Two upright blocks on a reformer's carriage stop the user's shoulders. This is the padding of one block.

1. It fits on a wooden core, 30 mm deep, 92 mm wide and 136 mm high, whose foot is 14 mm above the deck. A steel plate covers most of the core's back.
2. The core's front face meets its top and foot at sharp edges.
3. A shoulder presses on the front with up to 350 N.
4. The neck and the upper arm rest against the top and the front 40 mm of the sides, so no hard edge may be felt there.
5. A sewn cover, 1 mm thick, goes over it and follows its shape.
6. Room on the deck: 81 mm front to back, from the end of the carriage's pad to the steel plate, and 100 mm across.

800 a year are needed.

The shoulder must never feel the core, so the foam is thickest where it presses: 46 mm in front and 46 mm above. Below the core 12 mm is enough, as nothing pushes there. Over the whole of the core's front 350 N would be about 28 kPa. But a shoulder is round and lies on the carriage's pad, 60 mm above the deck, so it bears on about half of that front, at about 56 kPa. Common seat foam gives 40% at about 5 kPa and would be pressed nearly flat, so this must be a firm one, such as dense rebonded foam, that takes at least 56 kPa at 40%. It then sinks about 18 mm and leaves 28 mm over the core.

The block is 76 mm deep, 92 mm wide and 194 mm high. Its top corners are rounded to 37 mm for the neck and arm, the lower ones to 10 mm, and the edges round both side faces to 8 mm, which also lets the cover lie without creases.

A pocket, open at the back and to both sides, slides over the core from the front. Round reliefs of 10 mm radius in its two inner corners clear the core's sharp edges, so the foam seats fully. The outline and the pocket are contour-cut from block, the edges round the side faces are then ground to their 8 mm, and the foam is glued on.

The model, in FreeCAD:

```python
"""Block foam."""

import FreeCAD as App
import Part
from FreeCAD import Vector

CLOTH = 1
BLOCK = (80, 94, 198)
BLOCK_R = 9
BLOCK_CORNERS = (12, 39)
CORE = 30
CORE_Z = (14, 150)
CORE_X = BLOCK[0] / 2 - 2 * CLOTH


def block_shape(inset, band=0):
    """The shoulder block, inset on all faces for the cover; band takes off a further layer round the outline, where the cover's seams lap."""
    outline = inset + band
    width = BLOCK[0] - 2 * outline
    depth = BLOCK[1] - 2 * inset
    height = BLOCK[2] - 2 * outline
    block = Part.makeBox(width, depth, height, Vector(-width / 2, -depth / 2, outline))

    # corners of the outline, bottom then top
    along_y = [e for e in block.Edges if abs(e.CenterOfMass.y) < 1e-3]
    bottom = [e for e in along_y if e.CenterOfMass.z < BLOCK[2] / 2]
    block = block.makeFillet(BLOCK_CORNERS[0] - outline, bottom)
    along_y = [e for e in block.Edges if abs(e.CenterOfMass.y) < 1e-3]
    top = [e for e in along_y if e.CenterOfMass.z > BLOCK[2] / 2]
    block = block.makeFillet(BLOCK_CORNERS[1] - outline, top)

    # rims of the front and back faces
    rims = [e for e in block.Edges if abs(e.CenterOfMass.y) > depth / 2 - 1e-3]
    return block.makeFillet(BLOCK_R - inset, rims)


core = Part.makeBox(
    2 * CORE,
    2 * BLOCK[1],
    CORE_Z[1] - CORE_Z[0],
    Vector(CORE_X - CORE, -BLOCK[1], CORE_Z[0]),
)
corners = [
    # clears the core's corners
    Part.makeCylinder(10, 2 * BLOCK[1], Vector(CORE_X - CORE + 7, -BLOCK[1], z), Vector(0, 1, 0))
    for z in (CORE_Z[0] + 7, CORE_Z[1] - 7)
]

result = block_shape(CLOTH, band=CLOTH).cut(core).cut(corners)
Part.show(result)
```
